- Ends the steering's travel to the left on a self-driving cart; a lever on the steering shaft swings against it.
- Datum: steering axis, at the top of the 12.7 mm steel deck on which the post stands.
- The post's axis is 80 mm from the steering axis.
- The lever is 30 mm wide and moves between 62 and 75 mm above the deck.
- A bought rubber sleeve softens the blow: 24.5 mm bore, 38 mm outside, 25 mm high. The post must hold it level with the lever.
- A bearing flange, 60 mm in radius and 12 mm high, surrounds the steering axis.
- Load to allow for: 335 Nm on the steering, which meets the sleeve 72 mm out, so 4.6 kN sideways.
- 150 a year.

This is a short cantilever with a sideways blow near its top. The force acts 69 mm above the deck, so the foot sees 4.6 kN x 69 mm = 317 Nm.

A 28.6 mm round bar takes that at 139 MPa, well inside S355, and stays almost 6 mm clear of the bearing flange.

From 52 mm up the bar is turned down to 25 mm for another 25 mm. The rubber sleeve is pressed on there with 0.5 mm of interference and rests on the shoulder. It covers 52 to 77 mm above the deck, so the lever meets rubber over its whole thickness. At the step the stress is only about 50 MPa.

Both ends have 1 mm chamfers; the upper one leads the sleeve on. The plain foot is welded to the deck.

The model, in CadQuery:

```python
"""Stop post. The origin lies on the post's own axis, 80 mm from the steering axis, at the top of the deck; z points up."""

import cadquery as cq

EDGE = 1  # lead-in on turned ends
STOP_POST = (28.575, 52)
STOP_SLEEVE = (25, 38, 25)

result = (
    cq.Workplane("XY")
    .circle(STOP_POST[0] / 2)
    .extrude(STOP_POST[1])
    .faces(">Z")
    .workplane()
    .circle(STOP_SLEEVE[0] / 2)
    .extrude(STOP_SLEEVE[2])
    .faces("<Z or >Z")
    .edges()
    .chamfer(EDGE)
)
```
